This cap closes one end of a ball-guided carriage and turns its 3.969 mm balls back. Heights are from the rail's foot, x from the middle, depth from the body's end face.

- Loaded rows: x ±9.99, heights 12.01 and 17.99. Returns: x ±17.99, same heights, 4.47 mm bores.
- Inner guides: half-rounds of 2.6 mm radius, 12.28 long, pressed in at x ±13.99, height 15.
- Body: counterbores 4.5 mm wide, 2 deep, at x ±11, height 25, with M2 threads behind.
- Rail: 20 × 18 mm, grooved at the loaded rows; no contact.
- Retainers: a central tongue 5.9 wide enters 1.1 mm at height 21; side strips, inside x ±16, stay below height 6.7, except for an edge that slopes up and inward from x ±10.4 to x ±9.7 at height 8.2.
- Table at height 30, its shoulder at x 22.
- Grease nipple M6 x 0.75, feeding both guides.
- End seal: rubber on a steel plate, 41.8 mm wide, flat on the cap's outer face. Two M2 x 16 screws hold it and the cap to the body. The plate has a 6.6 mm hole for the nipple at x 0, height 25.

Balls arrive at 0.75 m/s, at minus 15 to 80 °C. Quantity: 400,000 a year.

Glass-filled nylon, injection moulded, can form the ball turns, locating pegs and port thread in one shot. The turns open toward the body, so they pull straight out of the cavity. The guides supply their inner sides.

At 9.2 mm long, the cap keeps 3 mm behind the crown of each turn. It is 42.8 mm wide and its top lies at 29.3, so it touches neither table nor shoulder, and it clears the rail by about 0.3 mm.

A solid shoulder deflects each ball. The tongue in the rail's groove is cut back to a rounded nose 3.4 mm from the body, because a thin plastic edge there would be struck by every ball.

One 4.4 mm peg is round and locates. The other is relieved by 0.2 mm on both sides and only stops rotation. Grease runs in 1 × 1 mm grooves that the body closes. Pockets from the seal side core out the thick places, and the walls have 0.6 degrees of draft.

The part in CadQuery (millimetres):

```python
"""End cap. z = 0 lies on the body. Where a turn runs out into the tongue in the rail's groove, it leaves the scoop."""

import cadquery as cq
from math import atan2, cos, degrees, hypot, radians, sin, tan

RAIL_W, RAIL_H, RIDGE_Y = 20, 18, 12  # a ridge on each side, from RIDGE_Y to the top
WAIST_W, WAIST_Y, RAIL_GROOVE = 13, 8.5, 2  # the grooves lie this deep under the ridges' corners
BALL_D = 3.969  # each body is gauged and takes the grade, in steps of 0.001, that gives the preload
RACE_R, CONTACT = 0.52 * BALL_D, 45  # grooves of rail and body
ROW_SINK = (RAIL_GROOVE - BALL_D / 2) * sin(radians(CONTACT))  # the balls lie on the bottoms of the rail's grooves
ROW_X, ROW_PITCH, RIDGE_MID = RAIL_W / 2 - ROW_SINK, RAIL_H - RIDGE_Y - 2 * ROW_SINK, (RAIL_H + RIDGE_Y) / 2
PASSAGE_D, TURN_R = 4.47, 4  # reamed return bores and turns, 0.5 wider than a ball
HEIGHT = 30
SKIRT_Y, ROOF_Y = 6.1, 21
SEAT_Y = 6.7
SEAT_X = 16
EDGE = 0.3
END_SCREW_X, PORT_Y = 11, HEIGHT - 5
CAP_W, CAP_TOP, CAP_L, CAP_CORNER = 42.8, 29.3, 9.2, 1.5
CAP_GAP = 0.3  # room round the rail
DRAFT = 0.6
CHEEK_X, CHEEK_Y = SEAT_X + 0.15, SEAT_Y + 0.15
CAP_CHEEK = [(CHEEK_X, 0), (CHEEK_X, CHEEK_Y), (10.5, CHEEK_Y), (9.7, 8.9), (WAIST_W / 2, 9.8)]  # clears the lower retainer
NOTCH_W, NOTCH_Y, NOTCH_DEEP = 6, ROOF_Y + 0.2, 1.6  # centres the tongue of the centre retainer
PORT_D = 6
PORT_DEEP = 6
FEED_D = 2
CAP_HOLE_D = 2.6
PEG_D = 4.4
PEG_L = 1.5
PEG_RELIEF = 0.2  # off both sides of the second peg, which only stops the cap from turning
NOSE_Z, NOSE_X, NOSE_R, RAMP = 3.4, 1.3, 0.5, 45  # the scoop's blunt nose: from the body and from the row's axis
SCOOP_R, SHOULDER, SWEEP = 2.1, 0.6, 25  # the nose is set back this far round the row and past it, and swept back to the ridge
GROOVE_W, GROOVE_DEEP, OUTLET_W = 1, 1, 2  # grease grooves
GATE_ROOM_W, GATE_ROOM = 3.6, 0.6  # for the gate mark at either end of a guide
POCKETS = [(6.4, 23.8, 3.6, 7.4, 6.6), (16.7, 24.9, 5.6, 5.4, 6.6), (11.05, 21, 3.7, 2.4, 3),
           (18.4, 14.9, 2.8, 12.2, 2.4), (13.6, 15, 4.4, 2.1, 2.6)]  # x, y, width, height, depth
POCKET_R = 1
GUIDE_R = 2.6
GUIDE_L = 12.2
GUIDE_PLAY = 0.05
PORT_CLEAR = 6.6
SEAL_FACE = cq.Plane((0, 0, CAP_L), (-1, 0, 0), (0, 0, -1))  # of the cap, looking inward


def both_sides(half):
    """Points of the +x side, followed by their mirror images in reverse order."""
    return [*half, *[(-x, y) for x, y in reversed(half)]]


GUIDE_X = ROW_X + TURN_R
END_SCREWS = [(x, PORT_Y) for x in (END_SCREW_X, -END_SCREW_X)]


def grown(points, gap):
    """The corners of a clockwise outline whose sides have all moved outward by gap."""
    moved = []
    for (x0, y0), (x, y), (x1, y1) in zip(points[-1:] + points[:-1], points, points[1:] + points[:1]):
        a, b = hypot(x - x0, y - y0), hypot(x1 - x, y1 - y)
        ax, ay = (y0 - y) / a, (x - x0) / a
        bx, by = (y - y1) / b, (x1 - x) / b
        scale = gap / (1 + ax * bx + ay * by)
        moved.append((x + scale * (ax + bx), y + scale * (ay + by)))
    return moved


def drafted_opening(points):
    """An opening with this clockwise outline at the seal, which widens toward the body."""
    return (
        cq.Workplane("XY")
        .polyline(grown(points, CAP_L * tan(radians(DRAFT)))).close()
        .workplane(offset=CAP_L)
        .polyline(points).close()
        .loft(ruled=True)
    )


def rail_opening(gap):
    """The room for the rail, grown by gap, with the cap's tongues standing in the rail's grooves."""
    mitre, slant = gap * tan(radians(22.5)), gap * sin(radians(45))
    flank, waist = RAIL_W / 2 + gap, WAIST_W / 2 + gap
    mouth = RACE_R - (RACE_R - RAIL_GROOVE) * sin(radians(45))  # of a groove, from the ridge's corner
    edge, neck = mouth - slant, RAIL_W / 2 - mouth
    overlap = 0.5  # the straight sides run this far into the tongues
    half = [(flank, RAIL_H + gap), (flank, RIDGE_Y + edge - overlap),
            (neck + slant + overlap, RIDGE_Y - slant + overlap),
            (waist, RIDGE_Y - neck + WAIST_W / 2 - mitre), (waist, WAIST_Y + mitre),
            (flank, WAIST_Y - (RAIL_W - WAIST_W) / 2 + mitre), (flank, 0)]
    opening = drafted_opening(both_sides(half))

    sagitta = RAIL_GROOVE - mouth * sin(radians(45))
    for (x0, y0), (x1, y1) in (
        ((RAIL_W / 2 - edge, RAIL_H + gap), (flank, RAIL_H - edge)),
        ((flank, RIDGE_Y + edge), (neck + slant, RIDGE_Y - slant)),
    ):
        chord = hypot(x1 - x0, y1 - y0)
        radius = (chord**2 / 4 + sagitta**2) / (2 * sagitta)
        reach = (radius - sagitta) / chord
        x, y = (x0 + x1) / 2 - reach * (y1 - y0), (y0 + y1) / 2 + reach * (x1 - x0)
        tongues = (
            cq.Workplane(SEAL_FACE)
            .pushPoints([(x, y), (-x, y)])
            .circle(radius)
            .extrude(CAP_L, taper=DRAFT)
        )
        opening = opening.cut(tongues)
    return opening


def block_outline(width, top, corner):
    """The outline that body, caps and seals share: a rectangle from the skirts up, with cut corners."""
    return both_sides([(width / 2 - corner, top), (width / 2, top - corner),
                       (width / 2, SKIRT_Y + corner), (width / 2 - corner, SKIRT_Y)])


def scoop_relief():
    """Sets the tongues in the rail's grooves back to blunt noses with rounded ramps. The solid shoulder beside each meets the balls first."""
    run = NOSE_R * tan(radians((90 - RAMP) / 2))
    ramp = (
        cq.Workplane("XZ")
        .moveTo(0, 0)
        .lineTo(SCOOP_R, 0)
        .lineTo(SCOOP_R, NOSE_Z)
        .lineTo(NOSE_X + run, NOSE_Z)
        .tangentArcPoint((NOSE_X - run * sin(radians(RAMP)), NOSE_Z + run * cos(radians(RAMP))), relative=False)
        .lineTo(0, NOSE_Z + NOSE_X / tan(radians(RAMP)))
        .close()
        .revolve(360, (0, 0, 0), (0, 1, 0))
    )
    rise = tan(radians(SWEEP))
    below_nose = (
        cq.Workplane("XZ")
        .polyline([(-TURN_R, 0), (TURN_R, 0),
                   (TURN_R, NOSE_Z + (NOSE_X + TURN_R) * rise), (-TURN_R, NOSE_Z + (NOSE_X - TURN_R) * rise)])
        .close()
        .extrude(TURN_R, both=True)
    )
    swept = cq.Workplane("XY").circle(SCOOP_R).extrude(CAP_L).intersect(below_nose)
    beside_shoulder = (
        cq.Workplane("XY")
        .box(2 * TURN_R, TURN_R, CAP_L, centered=(True, False, False))
        .translate((0, SHOULDER - TURN_R, 0))
    )
    return ramp.union(swept).intersect(beside_shoulder).translate((-TURN_R, ROW_PITCH / 2, 0))


def guide_blank(radius, length):
    """A half round whose ends are arcs of one circle, so that they centre it in its seat."""
    return (
        cq.Workplane("XY").circle(length / 2).extrude(CAP_L)
        .intersect(cq.Workplane("XZ").circle(radius).extrude(length, both=True))
    )


def turn_room():
    """The outer halves of one side's two ball turns and the seat of their guide, from z = 0 upward."""
    r = PASSAGE_D / 2
    turn = (
        cq.Workplane("XY", origin=(0, ROW_PITCH / 2, 0))
        .moveTo(0, -r)
        .lineTo(TURN_R, -r)
        .threePointArc((TURN_R + r, 0), (TURN_R, r))
        .lineTo(0, r)
        .close()
        .revolve(180, (0, 0, 0), (0, -1, 0))
    )
    scoop = scoop_relief()
    return (
        turn.union(turn.mirror("XZ"))
        .union(guide_blank(GUIDE_R + GUIDE_PLAY, GUIDE_L))
        .union(scoop)
        .union(scoop.mirror("XZ"))
    )


def cap_hollows():
    """What opens toward the seal: screw holes, the grease port, and pockets in the thick places."""
    hollows = (
        cq.Workplane(SEAL_FACE)
        .pushPoints(END_SCREWS)
        .circle(CAP_HOLE_D / 2)
        .extrude(CAP_L + PEG_L, taper=DRAFT)
    )
    for d, depth, taper in ((PORT_CLEAR, EDGE, 45), (PORT_D, PORT_DEEP, 0), (FEED_D, CAP_L - GROOVE_DEEP, 0)):
        hollows = hollows.union(
            cq.Workplane(SEAL_FACE).moveTo(0, PORT_Y).circle(d / 2).extrude(depth, taper=taper)
        )
    for x, y, width, height, depth in POCKETS:
        pocket = cq.Sketch().push([(x, y), (-x, y)]).rect(width, height).reset().vertices().fillet(POCKET_R)
        hollows = hollows.union(cq.Workplane(SEAL_FACE).placeSketch(pocket).extrude(depth, taper=DRAFT))
    return hollows


def grease_grooves():
    """From the port round the pegs into each guide, and from the guide's middle into both of its turns alike"""
    inlet_y = RIDGE_MID + GUIDE_L / 2 + GATE_ROOM / 2
    dx, dy = GUIDE_X - END_SCREW_X, inlet_y - PORT_Y
    gate_room = (
        cq.Workplane("XY")
        .moveTo(GUIDE_X, RIDGE_MID)
        .rect(GATE_ROOM_W, GUIDE_L + 2 * GATE_ROOM)
        .extrude(GROOVE_DEEP)
        .edges("|Z")
        .fillet(GATE_ROOM / 2)
    )
    side = (
        cq.Workplane("XY")
        .moveTo(END_SCREW_X + dx / 2, PORT_Y + dy / 2)
        .slot2D(hypot(dx, dy) + GROOVE_W, GROOVE_W, degrees(atan2(dy, dx)))
        .extrude(GROOVE_DEEP)
        .moveTo(END_SCREW_X, PORT_Y)
        .circle(PEG_D / 2 + GROOVE_W)
        .extrude(GROOVE_DEEP)
        .union(gate_room)
        .moveTo(GUIDE_X, RIDGE_MID)
        .rect(GUIDE_R + OUTLET_W, ROW_PITCH - GROOVE_W, centered=(False, True))
        .extrude(GROOVE_DEEP)
    )
    return (
        cq.Workplane("XY")
        .moveTo(0, PORT_Y)
        .rect(2 * END_SCREW_X, GROOVE_W)
        .extrude(GROOVE_DEEP)
        .moveTo(0, PORT_Y)
        .circle(FEED_D / 2 + GROOVE_W)
        .extrude(GROOVE_DEEP)
        .union(side)
        .union(side.mirror("YZ"))
    )


cap = (
    cq.Workplane(SEAL_FACE)
    .polyline(block_outline(CAP_W, CAP_TOP, CAP_CORNER))
    .close()
    .extrude(CAP_L, taper=DRAFT)
    .cut(rail_opening(CAP_GAP))
    .cut(drafted_opening(both_sides(CAP_CHEEK[::-1])))
    .cut(grease_grooves())
)

room = turn_room().translate((GUIDE_X, RIDGE_MID, 0))
cap = cap.cut(room).cut(room.mirror("YZ"))

notch = cq.Workplane("XY").box(NOTCH_W, NOTCH_Y, NOTCH_DEEP, centered=(True, False, False))
cap = cap.cut(notch)

pegs = (
    cq.Workplane("XY", origin=(0, 0, GROOVE_DEEP))
    .moveTo(*END_SCREWS[0])
    .circle(PEG_D / 2)
    .moveTo(*END_SCREWS[1])
    .ellipse(PEG_D / 2 - PEG_RELIEF, PEG_D / 2)
    .extrude(-GROOVE_DEEP - PEG_L)
    .faces("<Z")
    .edges()
    .chamfer(PEG_RELIEF)
)

result = cap.union(pegs).cut(cap_hollows())
```
